Design the foot and bumper for the end of a quadcopter arm, 6,000 a year, for landings on grass and gravel. The arm's end is a flat plate 6 mm thick. From the motor axis, u outward along the arm and v to the left, in mm, its corners are (-15, -7), (-9.5, -11), (7.6, -11), (10.6, -7), (11.2, 2), (18.5, 6.6), (19, 9), (17, 11), (-9.5, 11) and (-15, 7), and the 14 mm wide shank joins at u = -15. Four M3 x 11 screws with a thread-locking patch, heads 5.7 mm across, come up through the foot on a 19 mm circle at 45 degrees to the arm and must reach 4 mm into the motor on the arm's top. The craft's belly hangs 4.8 mm below the arm's underside and should clear the ground, and a hard landing puts 22 N on each foot.

Gravel and knocks call for something tough and soft, so it is TPU, moulded because 6,000 a year pays for a tool.

The screws fix the floor. Of their 11 mm, the arm takes 6 and the motor 4, which leaves 1 mm of TPU under each head. TPU creeps, so the screws' clamp on the motor fades; the patch has to keep them from backing out, and the motor wants a check for play before flights. The heads sit in 6.2 mm bores, more than 12 mm above the ground.

A 1.5 mm wall follows the arm's outline with 0.3 mm of play and stops 0.5 mm below its top face, so the motor seats on the arm and not on the guard. Toward the shank the cup is open, and its walls slope down there, so it pushes on from below.

The foot tapers to about 8 x 8 mm and reaches 15 mm below the arm, which keeps the unloaded belly 10.2 mm off the ground. Its end is some 55 mm², so 22 N presses with 0.4 MPa. The 10.2 mm just clears 10 mm stones; a foot of 8 mm would leave 3.2 mm, enough on flat, hard ground only. On gravel, a stone that stands higher than 10.2 mm above those under the feet still hits the belly, and so does turf into which the feet sink as far. The arms also bend under load, and what they give comes off the 10.2 mm, so in a hard landing the belly can still touch 10 mm stones. An 8 mm core from above thins the middle to 3.5 mm, but around it the TPU is still nearly 7 mm thick in places, beside 1.5 mm walls, and will sink there as it cools. Those dents lie between the screws' seats, where nothing has to fit.

CAD program (build123d, mm):

```python
"""Guard left."""

import functools
import math
from build123d import *

BOTTOM_Z = 5
PLATE_T = 3
ARM_T = 6
ARM_Z = BOTTOM_Z + PLATE_T
MIDDLE_Z = ARM_Z + ARM_T
M3_HOLE = 3.2
ROUTED_R = 1.1  # corners of the routed plates
MOTOR_CIRCLE = 19  # four M3
MOTOR_PAD = [(-15, -7), (-9.5, -11), (7.6, -11), (10.6, -7), (11.2, 2), (18.5, 6.6), (19, 9), (17, 11), (-9.5, 11), (-15, 7)]  # along the arm, toward the horn


def step(start, angle, along, across=0):
    """The point that lies so far along and across a line from start at this angle."""
    c, s = math.cos(math.radians(angle)), math.sin(math.radians(angle))
    return (start[0] + along * c - across * s, start[1] + along * s + across * c)


GUARD_WALL, GUARD_PLAY, GUARD_FLOOR_Z, GUARD_SEAT_Z, GUARD_TOP_Z, GUARD_BACK = 1.5, 0.3, 6, 7, 13.5, -11.2
GUARD_BELLY = [(GUARD_BACK + 0.3, 9.5), (-8.6, 12.2), (8.2, 12.2), (11.9, 7.4)]
GUARD_FOOT = [(-4, 2.2), (-2.6, 3.8), (2.6, 3.8), (3.8, 2.2)]
GUARD_FOOT_Z = -7  # 15 below the arm's underside, so that the belly clears 10 mm stones
GUARD_CORE_D, GUARD_CORE_Z, HEAD_BORE = 8, GUARD_FOOT_Z + 3.5, 6.2


def outline(points, plane=Plane.XY, radius=0):
    """A polygon on a plane, with its corners rounded."""
    turn = sum(p[0] * q[1] - q[0] * p[1] for p, q in zip(points, points[1:] + points[:1]))
    with BuildSketch(plane) as sketch:
        Polygon(*(points if turn > 0 else points[::-1]), align=None)
        if radius:
            fillet(sketch.vertices(), radius)
    return sketch.sketch


def level(z):
    return Plane.XY.offset(z)


def discs(diameter, places, plane=Plane.XY):
    with BuildSketch(plane) as sketch:
        with Locations(*places):
            Circle(diameter / 2)
    return sketch.sketch


MOTOR_SCREWS = [step((0, 0), 45 + 90 * k, MOTOR_CIRCLE / 2) for k in range(4)]


@functools.cache
def make_guard_left():
    """Cups the motor pad and is the craft's foot; its horn lies to the left, seen along the arm. z = 0 is 8 below the arm's underside, and the foot's end lies 7 lower."""
    with BuildPart() as guard:
        with BuildSketch(level(GUARD_FLOOR_Z)):
            add(outline(MOTOR_PAD, radius=ROUTED_R))
            offset(amount=GUARD_WALL + GUARD_PLAY)
        extrude(amount=GUARD_TOP_Z - GUARD_FLOOR_Z)
        with BuildSketch(level(ARM_Z)):
            add(outline(MOTOR_PAD, radius=ROUTED_R))
            offset(amount=GUARD_PLAY)
        extrude(amount=ARM_T, mode=Mode.SUBTRACT)
        mouth = [(-20, 0), (GUARD_BACK, 0), (GUARD_BACK, ARM_Z), (-7, ARM_Z), (-3.2, MIDDLE_Z), (-20, MIDDLE_Z)]
        extrude(outline(mouth, Plane.XZ), 15, both=True, mode=Mode.SUBTRACT)
        loft([outline(half + [(u, -v) for u, v in reversed(half)], level(z)) for half, z in ((GUARD_FOOT, GUARD_FOOT_Z), (GUARD_BELLY, GUARD_FLOOR_Z))], ruled=True)
        extrude(discs(HEAD_BORE, MOTOR_SCREWS, level(GUARD_FOOT_Z)), GUARD_SEAT_Z - GUARD_FOOT_Z, mode=Mode.SUBTRACT)
        extrude(discs(M3_HOLE, MOTOR_SCREWS), ARM_Z, mode=Mode.SUBTRACT)
        extrude(discs(GUARD_CORE_D, [(0, 0)], level(GUARD_CORE_Z)), ARM_Z - GUARD_CORE_Z, mode=Mode.SUBTRACT)  # cored to thin the middle
    return guard.part


result = make_guard_left()
```
